A beginner tells the front of a toy drone by a band of white light across its nose. This part closes the opening there and spreads the light of two LEDs behind it. Sizes in mm; heights from the seam between roof and belly shell, depths inward from the roof's skin at the seam.
- Opening in the roof: 17 wide at the seam, 16.9 at the top, 3.3 high from the seam. The skin leans back 0.3 over that height and the roof's wall is 0.95 thick.
- Belly shell below the seam: inner face at depth 1.3.
- Two posts behind: front faces at depth 2.6, 12.8 apart, from height 0.95 to 3.3.
- Deck between the posts: top at height 0.95, front edge at depth 2.6.
- It must look flush, must not fall out or be pushed in, and needs no work beyond laying it in place.
- 200,000 a year.

Two LEDs would show as two dots through clear plastic, so the strip is moulded in diffusing PC. The pane is 16.8 x 3.25 mm, which leaves 0.1 at each end of the opening at the seam and 0.05 at the top, and its front follows the leaning skin.

Nothing fastens it. A 1 mm flange behind the pane is 0.45 mm wider than the opening on each side and reaches 1.1 below the seam, behind the belly shell's rim, so it can't come out forwards. The posts stand 0.05 behind it and stop it from being pushed in. A ledge 12.4 mm wide fits between the posts and rests on the deck, so the roof traps the strip as it closes.

The gate sits on the flange's hidden edge, where its mark never shows.

The part in build123d (millimetres):

```python
"""Light strip, where it sits in the drone: the seam is at z = 16, the roof's skin there at y = -29.6, and depth runs toward +y."""

import functools
import math
from build123d import *

SEAM = 16  # where the lower shell meets frame and canopy
WALL = 0.95
CANOPY = [(SEAM, -29.6, 10.3, 13.1, 11.5, 24.7, 1.4, 3), (20.5, -29.2, 10.1, 12.2, 10.9, 24.4, 1.4, 3.2), (25.5, -28.8, 9.3, 9.2, 8.3, 23.2, 1.7, 4.5)]
WAIST_Y, TAIL_BULGE = -1, 0.4
CREASE_R = 0.7
ROOF = [(-31, 19.9, 0.2), (-24, 22.6, 0.6), (-17, 24, 1), (-9, 24.7, 1.2), (0, 25, 1.3), (9, 25.1, 1.3), (16, 25, 1.2), (21, 24.5, 1.3), (26, 22.8, 1.5)]
ROOF_SPAN = 10
STRIP_W, STRIP_H = 17, 3.3
STRIP_BACK, STRIP_FLANGE_T, STRIP_EAR, STRIP_TONGUE, STRIP_LEDGE = -27.05, 1, 0.45, 1.1, 1
DECK_TOP = SEAM + WALL
LAMP_W = 14.4


def block(xs, ys, zs, taper=0):
    """A block between these limits that stands on zs[0] and narrows by taper degrees toward zs[1]."""
    with BuildPart() as part:
        with BuildSketch(Plane.XY.offset(zs[0])):
            with Locations((sum(xs) / 2, sum(ys) / 2)):
                Rectangle(abs(xs[1] - xs[0]), abs(ys[1] - ys[0]))
        if taper:
            less = 2 * abs(zs[1] - zs[0]) * math.tan(math.radians(taper))
            with BuildSketch(Plane.XY.offset(zs[1])):
                with Locations((sum(xs) / 2, sum(ys) / 2)):
                    Rectangle(abs(xs[1] - xs[0]) - less, abs(ys[1] - ys[0]) - less)
            loft(ruled=True)
        else:
            extrude(amount=zs[1] - zs[0])
    return part.part


def slant(rows, k, column):
    """How much more than its thickness a wall measures along that column, where it leans."""
    a, b = rows[max(k - 1, 0)], rows[min(k + 1, len(rows) - 1)]
    return math.hypot(1, (b[column] - a[column]) / (b[0] - a[0]))


def plan(rows, k, inset):
    """The body's outline at one height: a flat nose, bowed flanks and a bowed tail."""
    z, nose, nose_w, waist_w, tail_w, tail, nose_r, tail_r = rows[k]
    nose, nose_w, waist_w, tail_w, tail = (size - math.copysign(inset, size) * slant(rows, k, column) for column, size in enumerate((nose, nose_w, waist_w, tail_w, tail), 1))
    with BuildSketch(Plane.XY.offset(z)) as outline:
        with BuildLine():
            Line((-nose_w, nose), (nose_w, nose))
            ThreePointArc((nose_w, nose), (waist_w, WAIST_Y), (tail_w, tail))
            ThreePointArc((tail_w, tail), (0, tail + TAIL_BULGE), (-tail_w, tail))
            ThreePointArc((-tail_w, tail), (-waist_w, WAIST_Y), (-nose_w, nose))
        make_face()
        fillet(outline.vertices().group_by(Axis.Y)[-1], tail_r - inset)
        fillet(outline.vertices().group_by(Axis.Y)[0], nose_r - inset)
    return outline.sketch


@functools.cache
def hood(inset=0):
    """The upper body, or what lies that far inside its skin."""
    with BuildPart() as roof:
        for k, (y, crown, fall) in enumerate(ROOF):
            top, wide = crown - inset * slant(ROOF, k, 1), 1.5 * ROOF_SPAN
            eaves = top - fall * (wide / ROOF_SPAN) ** 2
            with BuildSketch(Plane.XZ.offset(-y)):
                with BuildLine():
                    ThreePointArc((-wide, eaves), (0, top), (wide, eaves))
                    Polyline((wide, eaves), (wide, SEAM - 2), (-wide, SEAM - 2), (-wide, eaves))
                make_face()
        loft()
    with BuildPart() as part:
        loft([plan(CANOPY, k, inset) for k in range(len(CANOPY))])
        add(roof.part, mode=Mode.INTERSECT)
        if not inset:
            fillet(part.faces().sort_by(Axis.Z)[-1].edges(), CREASE_R)
    return part.part


flange_front = STRIP_BACK - STRIP_FLANGE_T
with BuildPart() as strip:
    add(block((0.1 - STRIP_W / 2, STRIP_W / 2 - 0.1), (-32, STRIP_BACK), (SEAM, SEAM + STRIP_H - 0.05)))
    add(hood(), mode=Mode.INTERSECT)
    # The flange lies behind the canopy's jambs and the lower shell's rim
    add(block((-STRIP_W / 2 - STRIP_EAR, STRIP_W / 2 + STRIP_EAR), (flange_front, STRIP_BACK), (SEAM - STRIP_TONGUE, SEAM + STRIP_H - 0.05)))
    # The ledge rests on the deck, so the canopy's screws trap the strip
    add(block((1 - LAMP_W / 2, LAMP_W / 2 - 1), (STRIP_BACK, STRIP_BACK + STRIP_LEDGE), (DECK_TOP, DECK_TOP + STRIP_FLANGE_T)))

result = strip.part
```
